- Fixed pivot base for the steering cylinder of a three-wheeled forge vehicle.
- Datum: the point where the pivot's vertical axis meets the top of a 50 mm steel deck, to which the base is fixed for good.
- On top sits a pivot stud. Its flange, 130 across, must rest 70 above the deck, level with the other end of the cylinder.
- The stud has a spigot of 59.97 diameter reaching 38 down, and six M12 x 35 bolts on a 104 circle through a flange 14 thick.
- The cylinder's axis runs 45 above the flange seat. It pushes horizontally with up to 98 kN and also pulls.
- The spigot takes the thrust, the bolts the tipping moment.
- Oil and scale on the deck.
- 6 needed each year.

The thrust acts 70 + 45 = 115 above the deck, so the foot carries 98 x 0.115 = 11.3 kN m. A ring of 132 outside and 60 inside has a modulus of 216 cm³, which gives 52 MPa. S355 is enough, and it can be welded to the deck.

The piece is turned in two chuckings, with the 60 bore running right through as the seat for the spigot. The outside diameter is 1 mm a side larger than the stud's flange. It leaves 8 of wall outside the bolt threads.

Six blind M12 threads, 26 deep, are tapped in a jig. The bolts use 21 of that. The height of 70 sets the stud level, and both ends have a 1 mm chamfer.

The model, in FreeCAD:

```python
"""Steering anchor."""

import math
import FreeCAD as App
import Part
from FreeCAD import Vector

PITCH = {3: 0.5, 5: 0.8, 6: 1, 8: 1.25, 10: 1.5, 12: 1.75, 16: 2, 20: 2.5, 24: 3, 30: 3.5}
DECK_Z = 630
SKIN_T = 10
REAR_DECK_T = 50
WALL_Z = DECK_Z - SKIN_T
REAR_Z = WALL_Z + REAR_DECK_T
POST_TOP = 700
CRANK_T = 40
CRANK_END = 66
STUD_SEAT = 60
STUD_PCD = 104
STUD_BOLTS = 6


def turn(x, y, angle):
    """The point (x, y) turned about the origin."""
    a = math.radians(angle)
    return x * math.cos(a) - y * math.sin(a), x * math.sin(a) + y * math.cos(a)


def circle(pcd, count, start=0):
    return [turn(pcd / 2, 0, start + 360 * k / count) for k in range(count)]


def blind_threads(part, d, depth, *places, pitch=None):
    """Tapped holes that go down z from each place, with the tap drill's run-out and point."""
    pitch = pitch or PITCH[d]
    core, floor = d - pitch, -depth - 3 * pitch
    point = core / 2 / math.tan(math.radians(59))
    cutter = Part.makeCylinder(d / 2, depth, Vector(0, 0, -depth)).multiFuse([
        Part.makeCylinder(core / 2, -depth - floor, Vector(0, 0, floor)),
        Part.makeCone(0, core / 2, point, Vector(0, 0, floor - point)),
    ])
    for place in places:
        part = part.cut(cutter.translated(Vector(*place)))
    return part


def ring(inner, outer, length, edge=0):
    """A bush, spacer, tube or seal, with a lead-in on each edge if one is given."""
    part = Part.makeCylinder(outer / 2, length).cut(Part.makeCylinder(inner / 2, length))
    if edge:
        part = part.makeChamfer(edge, [e for e in part.Edges if isinstance(e.Curve, Part.Circle)])
    return part


STUD_HOLES = circle(STUD_PCD, STUD_BOLTS)

top = POST_TOP + CRANK_T - REAR_Z
anchor = ring(STUD_SEAT, 2 * CRANK_END, top, 1)
anchor = blind_threads(anchor, 12, 26, *[(x, y, top) for x, y in STUD_HOLES])

result = anchor
Part.show(result)
```
